Each side of a robot's forearm has a belt drive that needs a closed cover, safe against coolant to IP67 and against knocks in a machine cell. With the wrist axis as origin and x running back along the arm, the forearm's flat side face is 140 mm wide, round about the origin and ends at x 352, and has thirteen M4 threads, 10 mm deep: at x 12, 114, 216 and 318 with z ±63.5, at x 344.5 with z ±32, and on a 63.5 mm radius at 135, 180 and 225°. A rubber gasket 0.85 mm thick when squeezed lies between, pulleys of 28 mm radius turn about the origin and about x 220 or 295 and stand up to 21.7 mm above the cover's seat, and one design should serve both sides, 1,000 covers a year.

A cover symmetrical about the arm's centre line fits left and right, so one pattern makes all 1,000. It is sand-cast in A356 with the open side down, then faced, drilled and painted.

The outline follows the side face: 70 mm radius at the wrist, 421 mm long, with 28 mm corners at the rear. The cover is 27 mm high with a 4 mm top, so there are 23 mm inside and 1.3 mm over the highest pulley. That is tight, and the facing cut sets it.

The rim is about 13.4 mm wide round the opening, with the screws 6.5 mm from its edge. A short drafted skirt rises from the seat, then the sides slope in at 38°. Inside, the walls lean by 17°, which lets the core's shape leave its box easily.

Thirteen 8 mm counterbores cut through the slope to 6 mm above the seat, so every M4 head has a flat seat and all screws are one length.

The model, in CadQuery:

```python
"""Side cover. The origin is on the wrist axis, in the cover's seat, and the cover rises along z; the brief's z is y here."""

import math
import cadquery as cq

DRAFT = 1.2  # degrees, on all sand castings
STOCK = 3  # left on cast faces that are machined
CLEAR = {4: 4.5}


def polar(r, angle, about=(0, 0)):
    return about[0] + r * math.cos(math.radians(angle)), about[1] + r * math.sin(math.radians(angle))


FOREARM_R = 70
FOREARM_HALF = 82
COVER_END, COVER_TOP_Y, COVER_RIM, COVER_WALL, COVER_SLOPE = 351, 109, 6, 4, 38
COVER_POINTS = [(x, z) for x in (12, 114, 216, 318) for z in (-63.5, 63.5)] + [(344.5, z) for z in (-32, 32)] + [polar(63.5, a) for a in (135, 180, 225)]


def capsule(r, end, corner, z):
    """The forearm's side view: round about the wrist axis, with rounded corners at the rear."""
    return (
        cq.Workplane("XY", origin=(0, 0, z))
        .moveTo(0, -r)
        .lineTo(end - corner, -r)
        .tangentArcPoint((end, corner - r), relative=False)
        .lineTo(end, r - corner)
        .tangentArcPoint((end - corner, r), relative=False)
        .lineTo(0, r)
        .tangentArcPoint((-r, 0), relative=False)
        .tangentArcPoint((0, -r), relative=False)
        .close()
    )


COVER_H = COVER_TOP_Y - FOREARM_HALF


def side_cover_outside():
    skirt = COVER_RIM + STOCK - 1
    shrunk = skirt * math.tan(math.radians(DRAFT))
    top = (
        capsule(FOREARM_R - shrunk, COVER_END - shrunk, 28 - shrunk, skirt - STOCK)
        .extrude(COVER_H + STOCK - skirt, taper=COVER_SLOPE)
        .faces(">Z")
        .edges()
        .fillet(10)
    )
    return capsule(FOREARM_R, COVER_END, 28, -STOCK).extrude(skirt, taper=DRAFT).union(top)


def side_cover_room():
    return (
        capsule(FOREARM_R - 12.5, COVER_END - 12.5, 20, -STOCK)
        .extrude(COVER_H + STOCK - COVER_WALL, taper=17)
        .faces(">Z")
        .edges()
        .fillet(4)
    )


# The seat is milled flat at z = 0
facing = (
    cq.Workplane("XY", origin=((COVER_END - FOREARM_R) / 2, 0, 0))
    .rect(COVER_END + FOREARM_R + 8, 2 * FOREARM_R + 12)
    .extrude(-10)
)

cover = (
    side_cover_outside()
    .cut(side_cover_room())
    .cut(facing)
    .copyWorkplane(cq.Workplane("XY", origin=(0, 0, COVER_H)))
    .pushPoints(COVER_POINTS)
    .cboreHole(CLEAR[4], 8, COVER_H - COVER_RIM)
)

result = cover
```
